An over-centre spring throws our switch. Please design the rod that guides this spring and passes its force to the crank.

Measure from the crank pin's axis. The pin is 16 mm in diameter and sits in a fork 12.5 mm wide and 36 mm across, with its slot's root 22 mm behind the pin. At the other end the rod slides through a 14 mm bore in a swivelling block 28 mm thick. The block's centre is 286 mm away at rest and 220 mm at dead centre. At the end of a throw the buffers give, and it runs out to 293 mm for a moment. The rod must stay guided throughout.

Between rod and block sit the spring, 182 mm long at rest, and two seats with 4 mm flanges and 14.2 mm bores. The spring gives 22.7 N/mm and is 192 mm long when free.

Just past the fork, plates leave 12 mm to each side. It stands outdoors, sometimes idle for years. Quantity: 600 a year.

At dead centre the spring is 182 - 66 = 116 mm long, so it pushes with 22.7 x 76 = 1.73 kN. The rod carries this in compression from a shoulder to the crank pin. Beyond the shoulder it only guides.

It is turned from C45 bar and zinc plated. The shoulder lies at 286 - 14 - 8 - 182 = 82 mm, where a 20 mm shank steps down to a 13.9 mm stem. The seat bears on the ring between 14.2 and 20 mm, at 1730 / 156 = 11 MPa.

The stem ends 302 mm from the pin. The block's far face is at 300 mm at rest, so the rod then reaches through the bore. While the buffers give, that face runs out to 307 mm, past the rod's end, but the bore still holds 300 - 279 = 21 mm of full stem. A tapered nose helps it in at assembly.

The eye is 27 mm wide and milled to 12 mm thick, which leaves 0.5 mm of play in the fork. The flats run on to 32 mm, because the rod leaves the fork sideways at rest and would otherwise jam on its cheeks. The eye is reamed to 16.2 mm.

The model, in CadQuery:

```python
"""Spring rod. z runs from the crank pin through the trunnion."""

from math import cos, dist, radians, sin
import cadquery as cq

RUNNING = 0.1
PIN_PLAY = 0.2
SHAFT_Y = 330
SHAFT_Z = 665
CRANK_R, DEAD_CENTRE, CRANK_SWING, ANCHOR_R = 60, -35, 180, 280
CRANK_AT = DEAD_CENTRE + CRANK_SWING / 2
DRIVE_PIN = 16
SPRING_FITTED = 182
SEAT_T = 4
TRUNNION_W = 28


def polar(radius, angle, centre=(0, 0)):
    return centre[0] + radius * cos(radians(angle)), centre[1] + radius * sin(radians(angle))


SHAFT = (SHAFT_Y, SHAFT_Z)
CRANK_PIN, ANCHOR = polar(CRANK_R, CRANK_AT, SHAFT), polar(ANCHOR_R, DEAD_CENTRE, SHAFT)
ROD_SHOULDER = dist(CRANK_PIN, ANCHOR) - TRUNNION_W / 2 - 2 * SEAT_T - SPRING_FITTED


def flats(across, start, end):
    """What two flats take off a round."""
    return (
        cq.Workplane("XY", origin=(0, 0, start))
        .pushPoints([(-across / 2 - 5, 0), (across / 2 + 5, 0)])
        .rect(10, 40)
        .extrude(end - start)
    )


ROD_EYE_D = 27
ROD_EYE_T = 12
ROD_EYE_L = 32
ROD_NECK = 14
GUIDE_ROD = 14

head, bevel, shank, taper, nose, nose_l, tail = 14, 3, 10, 4, 5.5, 2, 16
end, eye, stem = round(dist(CRANK_PIN, ANCHOR)) + tail, ROD_EYE_D / 2, (GUIDE_ROD - RUNNING) / 2

profile = [
    (0, -head),
    (eye - bevel, -head),
    (eye, bevel - head),
    (eye, ROD_NECK),
    (shank, ROD_NECK + taper),
    (shank, ROD_SHOULDER),
    (stem, ROD_SHOULDER),
    (stem, end - nose_l),
    (nose, end),
    (0, end),
]
pin_hole = cq.Workplane("YZ").circle((DRIVE_PIN + PIN_PLAY) / 2).extrude(eye, both=True)

result = (
    cq.Workplane("XZ")
    .polyline(profile)
    .close()
    .revolve(360, (0, 0, 0), (0, 1, 0))
    .cut(flats(ROD_EYE_T, -head, ROD_EYE_L))
    .cut(pin_hole)
)
```
